This piece holds a frameless motor inside a robot joint, in line with its gear, and leads its heat away.

- **Datum:** mounting face, z to the rear.
- **Gear's spacer:** 85 mm bore; face 99 mm across with four M3 threads on a 93 mm circle at ±32.5° and ±97.5°, and a 2 mm pin at 65°.
- **Gear in front:** its parts end at z = -7; twelve 7 mm screw heads on a 75 mm circle end at z = -3.
- **Shaft:** seal 30 x 37 x 4 from z = -6.5; bearing 30 x 42 x 7 from z = -2, free to slide, on a 1 mm wave washer.
- **Stator:** 76 x 26, from z = 8.5, bonded; windings stand out 4.5 mm at each end. Three 2 mm leads leave at 0°, z = 37.5.
- **Rear plate:** 87 mm across, at z = 42; it carries the shaft's rear bearing, and its 76.02 mm spigot is centred in the end of the stator's bore, 1.5 mm deep; four M3 studs on an 81.5 mm circle at 40°, 98°, 262° and 320° reach 6.5 mm in.
- **Way in:** along the axis. From 113° to 247° only 88.6 mm diameter is clear; elsewhere 99 mm passes.
- **Load:** 3 N m of twist.
- **Number:** 600 a year.

The motor's heat and the common axis decide this part: it is one turned piece of aluminium 6061-T6, which conducts well and carries pilot, bearing seat and stator seat on one axis.

An 84.99 mm spigot centres it in the 85 mm bore. The nose that holds the seal is 66 mm across, so it fits inside the circle of screw heads. The stator's bore is 76.06 mm, for a thin layer of glue, and ends on a shoulder that covers only the stator's outer 1 mm and leaves the windings free.

The body is 87 mm across. That gives a 5.5 mm wall, enough for the M3 threads in its end, and passes the 88.6 mm way in. The 99 mm mounting flange wouldn't pass there, so it is milled back to the body from 113° to 247°, where there are no mounting screws. A notch 10 mm wide lets the three leads out.

The part in CadQuery (millimetres):

```python
"""Large motor carrier. z runs from the joint's output face: the mounting face, the brief's datum, lies at z = 63.5."""

import math
import cadquery as cq

PITCH = {2: 0.4, 2.5: 0.45, 3: 0.5, 4: 0.7, 5: 0.8, 6: 1, 8: 1.25, 10: 1.5}
SEAT_LEAD = 0.3
NIP = 0.1
SLIDE = 0.1
BOND = 0.06
GEAR_FIT = 0.01  # on diameter: the pilots that centre a gear


class Large:
    """Joints 1 to 3. z runs from the output face toward the cap; the side port looks along -x."""
    # The drive inside
    gear_d, gear_w, gear_z, cup_d = 85, 10, 46.5, 63.5
    gear_screw_m = 4
    mount_d, mount_z, mount_t, mount_m, mount_pcd = 99, 63.5, 4, 3, 93
    ball_od, seal_od, seal_width = 42, 37, 4
    stator_d, stack_z, stack, winding, stator_rim = 76, 72, 26, 4.5, 2
    carrier_d, carrier_end, plate_top = 87, 105.5, 109
    post_m, post_pcd, post_stud = 3, 81.5, 10
    post_angles = (40, 98, 262, 320)  # uneven, so that plate and board fit one way only


CUP_ROOM = 2.5
WASHER_ROOM = 1
MOUNT_ANGLES = (32.5, 97.5, -32.5, -97.5)
MOUNT_RELIEF = (113, 16)
MOUNT_DOWEL = (2, 6)
MOUNT_DOWEL_ANGLE = 65
LEAD_NOTCH = 10  # the way of the motor's leads through the carrier's wall


def polar(d, angles):
    """The places (x, y) at these angles on a circle."""
    return [(d / 2 * math.cos(math.radians(a)), d / 2 * math.sin(math.radians(a))) for a in angles]


m = Large

# the levels that follow from the sizes above
m.gear_end = m.gear_z + m.gear_w
m.carrier_z = m.gear_end + m.gear_screw_m + 0.5
m.seal_z = m.gear_end + 0.5
m.front_ball_z = m.seal_z + m.seal_width + 0.5
m.stack_end = m.stack_z + m.stack
m.lead_z = m.stack_end + m.winding - 1.5
m.notch_z = m.lead_z - 1.5
m.posts, m.mount_spots, m.mount_dowel = polar(m.post_pcd, m.post_angles), polar(m.mount_pcd, MOUNT_ANGLES), polar(m.mount_pcd, [MOUNT_DOWEL_ANGLE])


def holes(places, d, z0, z1):
    """Cutters for holes from z0 to z1."""
    return cq.Workplane("XY", origin=(0, 0, z0)).pushPoints(places).circle(d / 2).extrude(z1 - z0)


def thread_depth(m, engaged):
    """Depth of a blind tapped hole in which a screw of size m engages so far."""
    return engaged + math.ceil(8 * PITCH[m]) / 2


def motor_carrier_section(m):
    """The front bearing floats in it, on the wave washer."""
    spigot, floor, shoulder, washer_z = m.gear_d - GEAR_FIT, m.stack_z - m.winding - 1, m.stator_d - m.stator_rim, m.front_ball_z - WASHER_ROOM
    bore, cup = m.stator_d + BOND, m.cup_d + CUP_ROOM
    return (
        cq.Workplane("XZ")
        .moveTo(spigot / 2 - 0.3, m.carrier_z).line(0.3, 0.3)
        .lineTo(spigot / 2, m.mount_z)
        .lineTo(m.mount_d / 2, m.mount_z)
        .lineTo(m.mount_d / 2, m.mount_z + m.mount_t)
        .lineTo(m.carrier_d / 2, m.mount_z + m.mount_t)
        .lineTo(m.carrier_d / 2, m.carrier_end - 0.3).line(-0.3, 0.3)
        .lineTo(bore / 2 + 0.3, m.carrier_end).line(-0.3, -0.3)
        .lineTo(bore / 2, m.stack_z)
        .lineTo(shoulder / 2, m.stack_z)
        .lineTo(shoulder / 2, floor + 1).tangentArcPoint((-1, -1))
        .lineTo(m.ball_od / 2 + SEAT_LEAD, floor).line(-SEAT_LEAD, -SEAT_LEAD)
        .lineTo(m.ball_od / 2, washer_z)
        .lineTo(m.seal_od / 2, washer_z)
        .lineTo(m.seal_od / 2, m.seal_z + 0.3).line(0.3, -0.3)
        .lineTo(cup / 2, m.seal_z)
        .lineTo(cup / 2, m.carrier_z)
        .close()
    )


def post_thread(m):
    return thread_depth(m.post_m, m.post_stud - m.plate_top + m.carrier_end)


def relief_radius(m):
    return (m.carrier_d + MOUNT_RELIEF[1]) / 2 + NIP


first, cutter = MOUNT_RELIEF
body = motor_carrier_section(m).revolve(360, (0, 0, 0), (0, 1, 0))

# the flange is cut back where it passes the housing's roof
way = relief_radius(m)
inner, outer = way - cutter / 2, way + cutter / 2
(inner_x, inner_y), = polar(2 * inner, [first])
(outer_x, outer_y), = polar(2 * outer, [first])
(way_x, way_y), = polar(2 * way, [first])
(end_x, end_y), = polar(cutter, [first - 90])
tip_x, tip_y = way_x + end_x, way_y + end_y
relief = (
    cq.Workplane("XY", origin=(0, 0, m.mount_z))
    .moveTo(inner_x, inner_y)
    .threePointArc((-inner, 0), (inner_x, -inner_y))
    .threePointArc((tip_x, -tip_y), (outer_x, -outer_y))
    .threePointArc((-outer, 0), (outer_x, outer_y))
    .threePointArc((tip_x, tip_y), (inner_x, inner_y))
    .close()
    .extrude(m.mount_t)
)

notch = (
    cq.Workplane("XY", origin=(0, 0, m.notch_z))
    .box(m.carrier_d, LEAD_NOTCH, m.carrier_end - m.notch_z, centered=(False, True, False))
)

result = (
    body
    .cut(relief)
    .cut(holes(m.mount_spots, m.mount_m + 0.2, m.mount_z, m.mount_z + m.mount_t))
    .cut(holes(m.mount_dowel, MOUNT_DOWEL[0] + SLIDE, m.mount_z, m.mount_z + m.mount_t))
    .cut(holes(m.posts, m.post_m, m.carrier_end - post_thread(m), m.carrier_end))
    .cut(notch)
)
```
